Design the gear on the servo motor that turns a robot arm's base. Take the motor's mounting face as zero, heights along its shaft.

- **Shaft:** 22 mm across, 6 mm key, shoulder at 6, end at 36, with an M6 thread in it. A washer 28 across and 2 thick, under a button head 3.3 high, clamps the gear.
- **Mating gear:** module 2, 60 teeth, 20° pressure angle, from 21 to 40, teeth thinned by 0.09 mm. Centres are 90 mm apart, but tolerances can bring them 0.15 closer.
- **Room:** a bore of 78 mm, through which the gear goes in on its motor, and a ceiling at 46.

The motor peaks at 14 N m and runs up to 5000 rpm, reversing all day, in grease. Play here shows at the tool, so keep it small, but the teeth must never bind. 300 a year.

Centres of 90 mm at module 2 leave 30 teeth, 64 mm over the tips, which pass the 78 mm bore. The peak puts 14 / 0.030 = 470 N on a tooth. That is light, but constant reversing wears flanks, so the gear is 42CrMo4, hobbed and then hardened at its teeth.

Each tooth is thinned by 0.09 mm. With the mating gear that makes 0.18 of backlash. Centres 0.15 closer take 2 × 0.15 × tan 20° = 0.11, so 0.07 is left.

The teeth run from 20 to 41.5 mm and overlap the mating gear at both ends. Below them the hub is 40 mm across, less than the 55 mm root circle, so the hob runs out freely.

The bore ends at 36.5, so the washer clamps the gear and not the shaft's end. A recess 34 across and 5 deep sinks washer and head: they end at 41.8, under the ceiling at 46.

The part in build123d (millimetres):

```python
"""Pinion."""

import math
from typing import NamedTuple
from build123d import *

LEAD = 0.5  # lead-in chamfer
GEAR_MODULE = 2
GEAR_TEETH = 60
PINION_TEETH = 30
BACKLASH = 0.09


class Motor(NamedTuple):
    """Shaft along +z from the flange's face; the lengths are those of stator, brake and encoder."""
    name: str
    frame: float
    pilot: float
    circle: float
    screw: int
    flange: float
    lengths: tuple
    cap: float
    shaft: float
    shoulder: float
    end: float
    key: float
    grams: tuple
    seal: tuple = ()  # the oil seal of a motor whose shaft runs in grease


MOTOR_1500 = Motor("AC servo motor 1.5 kW 230 V, 4.8 N m, 5000 rpm, 130 frame, with shaft oil seal, 24 V brake of 12 N m, absolute encoder and thermal protector",
                   130, 110, 145, 8, 12, (82, 34, 24), 64, 22, 6, 36, 6, (3900, 1500, 1500, 200, 5), (25, 37, 5))
PULLEY_RECESS = 5


def slab(face, z0, z1):
    return Solid.extrude(Pos(0, 0, z0) * face, (0, 0, z1 - z0))


def block(x0, x1, y0, y1, z0, z1):
    return Solid.make_box(abs(x1 - x0), abs(y1 - y0), abs(z1 - z0), Plane((min(x0, x1), min(y0, y1), min(z0, z1))))


def chamfered(profile):
    """A turned profile of (radius, z), anticlockwise, with a lead-in on each square outside corner."""
    out = []
    for a, b, c in zip(profile[-1:] + profile, profile, profile[1:] + profile[:1]):
        into, away = Vector(b[:2]) - Vector(a[:2]), Vector(c[:2]) - Vector(b[:2])
        if b[0] > 0 and into.normalized().cross(away.normalized()).Z > 0.99:
            out += [tuple(Vector(b) - into.normalized() * LEAD)[:2], tuple(Vector(b) + away.normalized() * LEAD)[:2]]
        else:
            out.append(b)
    return out


def machine(features):
    """Cuts holes and seats from the piece that is being built."""
    add([solid for feature in features for solid in feature.solids()], mode=Mode.SUBTRACT)


def turned_piece(profile, holes=()):
    with BuildPart() as piece:
        with BuildSketch(Plane.XZ):
            with BuildLine():
                points = chamfered(profile)
                for a, b in zip(points[-1:] + points, points):
                    RadiusArc(a[:2], b[:2], -b[2]) if b[2:] else Line(a[:2], b)
            make_face()
        revolve(axis=Axis.Z)
        if holes:
            machine(holes)
    return piece.part


def half_tooth(module, teeth, r, backlash):
    """Half the angle that an involute tooth takes at radius r."""
    pressure, pitch = math.radians(20), module * teeth / 2
    roll = lambda a: math.tan(a) - a
    return (math.pi * module / 2 - backlash) / (2 * pitch) + roll(pressure) - roll(math.acos(min(pitch * math.cos(pressure) / r, 1)))


def spur_face(teeth):
    pitch = GEAR_MODULE * teeth / 2
    root, tip = pitch - 1.25 * GEAR_MODULE, pitch + GEAR_MODULE
    low = max(root + 0.3, pitch * math.cos(math.radians(20)))
    spot = lambda k, s, r: Vector(r, 0).rotate(Axis.Z, math.degrees(math.tau * k / teeth + s * half_tooth(GEAR_MODULE, teeth, r, BACKLASH)))
    edges = []
    for k in range(teeth):
        edges += [Edge.make_line(spot(k, -1, root), spot(k, -1, low)), Edge.make_three_point_arc(*(spot(k, -1, r) for r in (low, pitch, tip))),
                  Edge.make_line(spot(k, -1, tip), spot(k, 1, tip)),
                  Edge.make_three_point_arc(*(spot(k, 1, r) for r in (tip, pitch, low))), Edge.make_line(spot(k, 1, low), spot(k, 1, root)),
                  Edge.make_line(spot(k, 1, root), spot(k + 1, -1, root))]
    return Face(Wire(edges))


GEAR_TIP, PINION_TIP = (GEAR_MODULE * (teeth + 2) / 2 for teeth in (GEAR_TEETH, PINION_TEETH))
PINION_TEETH_AT = (20, MOTOR_1500.end + 0.5 + PULLEY_RECESS)
PINION_PROFILE = [(MOTOR_1500.shaft / 2, MOTOR_1500.shoulder), (20, MOTOR_1500.shoulder), (20, PINION_TEETH_AT[0]), (PINION_TIP, PINION_TEETH_AT[0]),
                  (PINION_TIP, PINION_TEETH_AT[1]), (17, PINION_TEETH_AT[1]),
                  (17, MOTOR_1500.end + 0.5), (MOTOR_1500.shaft / 2, MOTOR_1500.end + 0.5)]


def keyway_depth(motor):
    return motor.shaft / 2 + motor.key / 2 - 0.2


def keyway(motor, z0, z1):
    return block(0, keyway_depth(motor), -motor.key / 2, motor.key / 2, z0, z1)


with BuildPart() as pinion:
    add(turned_piece(PINION_PROFILE))
    add(slab(spur_face(PINION_TEETH), 0, 50), mode=Mode.INTERSECT)
    add(keyway(MOTOR_1500, 0, 50), mode=Mode.SUBTRACT)

result = pinion.part
```
